A transformer's tap switch sits under oil and is turned from outside, 30° either way, by a shaft through a fixed upright gland with a 20 mm bore. Measured from the tank cover's top, the gland runs from 59 mm below to 39.7 mm above; a 10 mm thick insulating rotor hangs directly under it and a 10 mm thick handle sits from 40 mm up, both with a hole of 16.2 mm that has two flats 12.2 mm apart, and both must point the same way. Springs push the rotor up with 240 N, contact friction at 85 mm radius takes about 5 N·m to overcome, oil at 0.35 bar and 95 °C must be held by an O ring 16 × 2, the upper end stands in damp air, and 300 are made a year.

The shaft has to drive, hold the rotor and seal. I turn it from 304 stainless steel: rust from the damp end would roughen the sealing surface, and paint can't survive in a sliding fit.

- **Body:** 19.9 mm in the 20 mm bore.
- **Seal:** a groove 2.8 mm wide and 16.8 mm in diameter leaves 1.6 mm for the 2 mm cord, a 20% squeeze.
- **Ends:** 16 mm in diameter with flats 12 mm apart, milled parallel so that handle and rotor line up. The shoulders behind them locate both parts. Flats alone would let either part go on half a turn out, which would leave the contacts off their studs. So each end face has a drilled dot, 1.5 mm wide and 0.5 mm deep, 6 mm from the axis and midway between the flats, on the same side at both ends. I ask the designers of rotor and handle for a dot of the same size in each part's outer face, 11 mm from the axis, clear of the bolt's flange, and in line with the shaft's dot when the part points the right way. The fitter lines the dots up before the bolt goes in.
- **Clamping:** each end is tapped M8 and stops 0.3 mm short of the part's outer face, so the bolt clamps the part and not the shaft.
- **Strength:** the weakest section is a tapped end. Taken as a tube of 12 mm with an 8 mm bore, it has 272 mm³, so 5 N·m gives about 18 MPa.

CAD program (CadQuery, mm):

```python
"""Tap shaft."""

import cadquery as cq

SIDES = (-1, 1)
TAP_DECK_Z = -88
TAP_HEAD = 5
BRIDGE_H = 14
TAP_ROTOR_Z, TAP_ROTOR_T = TAP_DECK_Z + TAP_HEAD + BRIDGE_H, 10
TAP_SHAFT = 20
TAP_ENDS = 16
TAP_FLATS = 12
TAP_GLAND_H = 40
TAP_HANDLE_T = 10
TAP_SEAL_Z = 20
MARK_D, MARK_DEPTH, MARK_X = 1.5, 0.5, 6  # dots on the same side of both ends, to line up rotor and handle


def mill_flats(flats, between):
    """Two flats on a shaft along z, square to y."""
    depth = 50 - flats / 2
    return (
        cq.Workplane("XY", origin=(0, 0, between[0]))
        .pushPoints([(0, s * (flats / 2 + depth / 2)) for s in SIDES])
        .rect(100, depth)
        .extrude(between[1] - between[0])
    )


def stepped(start, *steps):
    """A shaft along z from start, by steps (diameter, z of its end)."""
    profile = [(0, start)]
    begin = start
    for d, end in steps:
        profile += [(d / 2, begin), (d / 2, end)]
        begin = end
    profile.append((0, begin))
    return cq.Workplane("XZ").polyline(profile).close().revolve(360, (0, 0, 0), (0, 1, 0))


low, high, d = TAP_ROTOR_Z + 0.3, TAP_GLAND_H + TAP_HANDLE_T - 0.3, TAP_SHAFT - 0.1
shaft = (
    stepped(
        low,
        (TAP_ENDS, TAP_ROTOR_Z + TAP_ROTOR_T),
        (d, TAP_SEAL_Z - 1.4),
        (16.8, TAP_SEAL_Z + 1.4),
        (d, TAP_GLAND_H),
        (TAP_ENDS, high),
    )
    .cut(mill_flats(TAP_FLATS, (low, TAP_ROTOR_Z + TAP_ROTOR_T)))
    .cut(mill_flats(TAP_FLATS, (TAP_GLAND_H, high)))
    .cut(cq.Workplane("XY", origin=(0, 0, low)).circle(8 / 2).extrude(20))
    .cut(cq.Workplane("XY", origin=(0, 0, high)).circle(8 / 2).extrude(-20))
    .cut(cq.Workplane("XY", origin=(MARK_X, 0, low)).circle(MARK_D / 2).extrude(MARK_DEPTH))
    .cut(cq.Workplane("XY", origin=(MARK_X, 0, high)).circle(MARK_D / 2).extrude(-MARK_DEPTH))
)

result = shaft
```
